A pool robot is too heavy under water and needs lift low in its tub, on both sides of the brush tunnel. Design the block for one side; it should displace at least 180 cm³.

Take the robot's centre as datum for x and y, and the tub's inner floor as z = 0. The tunnel's wall stands at y = 30, the suction chimney's at y = 70.8. Screw heads under the motor box come down to z = 23.1. Two round posts, 9 mm across at the foot, rise through this space at x = ±84, y = 62. Toward one end, a 7.3 mm boss at x = -139, y = 36 closes the room.

The space floods with chlorinated water, down to 1.8 m deep. The block is put in from above before the motor box, is glued to the tub and is never serviced. We need 40,000 a year.

Lift is volume, so I fill the width and height as far as the neighbours allow. The block is 248 x 39 x 22.5 mm. Set at y = 50.5, it clears the tunnel by 1 mm, the chimney by 0.8 mm and the screw heads by 0.6 mm. Its end stops 11 mm short of the boss; the lift is enough without that room.

Two notches, 10 mm wide and 13 mm deep, let the posts through with about 0.5 mm round them. What remains is about 209 cm³, or 2.0 N of lift before the foam's own weight.

The material is closed-cell bead foam, steamed in a shut mould. The mould gives the notches at once. The sides have 1 degree of draft and the corners a 4 mm radius. The block is the same end for end, so one mould serves both sides of the tunnel. Turned back to front, it won't pass the posts.

CAD program (CadQuery, mm):

```python
"""Keel float, drawn about its own middle: y = 0 here lies at y = 50.5 from the robot's centre."""

import cadquery as cq

DRAFT = 1
KEEL_FLOAT = (248, 39, 22.5, 50.5)  # length, width, height, y
MOUNT = (84, 62)


length, width, height, y = KEEL_FLOAT

outline = cq.Sketch().rect(length, width).vertices().fillet(4).reset()
block = cq.Workplane("XY").placeSketch(outline).extrude(height, taper=DRAFT)

# notches round the two posts
notch_outlines = (
    cq.Sketch()
    .push([(x, MOUNT[1] - y + 10) for x in (-MOUNT[0], MOUNT[0])])
    .rect(10, 30)
    .reset()
    .vertices()
    .fillet(4.5)
    .reset()
)
notches = cq.Workplane("XY").placeSketch(notch_outlines).extrude(height, taper=-DRAFT)

result = block.cut(notches)
```
